The lifting arm of a vacuum jar is a hollow steel box, still open underneath. This piece closes it. Measure outward from the axis of the hoist's column. The arm's two side walls are 3 mm S235 sheet, 52 mm apart inside. Their lower edges rise in a straight line, by 43 mm between 8 mm and 192 mm out. Inside the arm stands the column's sleeve, with a radius of 26 mm. The jar's lifting lug comes down between the walls from 153 mm outward, and its level underside is 53 mm above the low end of those edges; it must stay free to move by 2 mm. The jar hangs at 168 mm with 452 N, and with up to 20 kg of fittings in it, 648 N in all, which puts the arm's underside in compression. The arm is welded and painted, and works indoors. 30 a year.

The jar bends the arm down, so the underside is pressed. Near the sleeve the moment is 648 × 0.141 = 91 N m over a depth of about 120 mm, or 760 N in the floor. On 52 x 3 mm that is 4.9 MPa, so strength does not set the thickness. I use 3 mm S235 because it matches the side walls and welds to them without burning through.

The piece is a plain rectangle, 162 x 52 mm, laser-cut. Its width fills the space between the walls, and it lies along their sloping edges. It starts just under 1 mm from the sleeve, so it slips in after the sleeve is in place. It ends 7 mm short of the arm's nose. A flat plate leaves the lug its free height, and it is painted with the arm after welding.

The part in build123d (millimetres):

```python
"""Arm floor. x runs outward along the walls' sloping lower edges, from their low end 8 mm out from the column's axis; z = 0 is the underside."""

from build123d import *

Z = Vector(0, 0, 1)
ARM_W = 58
ARM_T = 3
ARM_L = 192
ARM_IN = ARM_W - 2 * ARM_T
ADD = Mode.ADD


def outline(points, plane=Plane.XY, r=0):
    with BuildSketch(plane) as sketch:
        Polygon(*points, align=None)
        if r:
            fillet(sketch.vertices(), r)
    return sketch.sketch


def block(xs, ys, zs, mode=ADD, r=0):
    """A box; each size is (from, to), or a width about 0. r rounds the upright edges."""
    (x0, x1), (y0, y1), (z0, z1) = (sorted(s) if isinstance(s, tuple) else (-s / 2, s / 2) for s in (xs, ys, zs))
    extrude(outline([(x0, y0), (x1, y0), (x1, y1), (x0, y1)], Plane.XY.offset(z0), r), z1 - z0, dir=Z, mode=mode)


with BuildPart() as part:
    block((20, ARM_L - 10), ARM_IN, (0, ARM_T))

result = part.part
```
